- Sits on a robot's rear axle and keeps spray out of the slot through which the axle enters the body.
- Datum: the axle's centre line.
- The axle doesn't turn, but rides up and down with the suspension, 23.2 mm from end to end in a nearly straight line.
- The slot in the body's wall follows that line and is 40 mm wide with round ends. A foam band, 10 mm wide and 12 mm high when free, runs round it; it has a sliding skin and should be squeezed by about a third over the whole travel.
- The axle offers a 30 mm seat that ends at a 32 mm shoulder, 13 mm from the wall, on the wheel's side. The wall leans by 1.5 degrees.
- The foam pushes with some 30 N.
- Sun, water, grit.
- 600 a year.

The plate must still cover the foam when the axle stands at one end of its slot. The farthest point of the band is then 23.2 + 20 + 10 = 53.2 mm away. A disc of 108 mm, 54 in radius, covers it with 0.8 mm left, and being round it needs no set angle.

With the plate against the shoulder, 5 mm of thickness leaves 8 mm to the wall at the axle's height, and 1.4 mm more or less at the rim, as the wall leans. That squeezes the 12 mm foam by a third on average, so thickness and seal settle each other.

Foam pressure is slight, so plastic will do. ASA stands sunlight and water without a coating and gives the foam's skin a smooth face to slide on. A flat disc with one hole is cut from sheet on a router, with no tool to pay for. A laser won't do: it melts and chars the edge of ASA, and the fumes are poisonous.

The bore is 30.2 mm: it slips onto the 30 mm seat with 0.1 mm all round for adhesive, which also closes that path to water.

The part in build123d (millimetres):

```python
"""Seal plate. Covers the foam band round the axle's slot over the suspension's whole travel."""

from build123d import *

SEAL_PLATE_D = 108
SEAL_PLATE_SEAT = 30
BRAKE_FLANGE_T = 5  # the plate's thickness, shared with a flange on the robot's front axles


def rod(d, z0, z1, spots=((0, 0),), plane=Plane.XY, mode=Mode.ADD):
    with Locations(*[plane.location * Pos(x, y, (z0 + z1) / 2) for x, y in spots]):
        Cylinder(d / 2, abs(z1 - z0), mode=mode)


def bore(d, z0, z1, spots=((0, 0),), plane=Plane.XY):
    rod(d, z0, z1, spots, plane, Mode.SUBTRACT)


with BuildPart() as plate:
    rod(SEAL_PLATE_D, 0, BRAKE_FLANGE_T)
    bore(SEAL_PLATE_SEAT + 0.2, 0, BRAKE_FLANGE_T)

result = plate.part
```
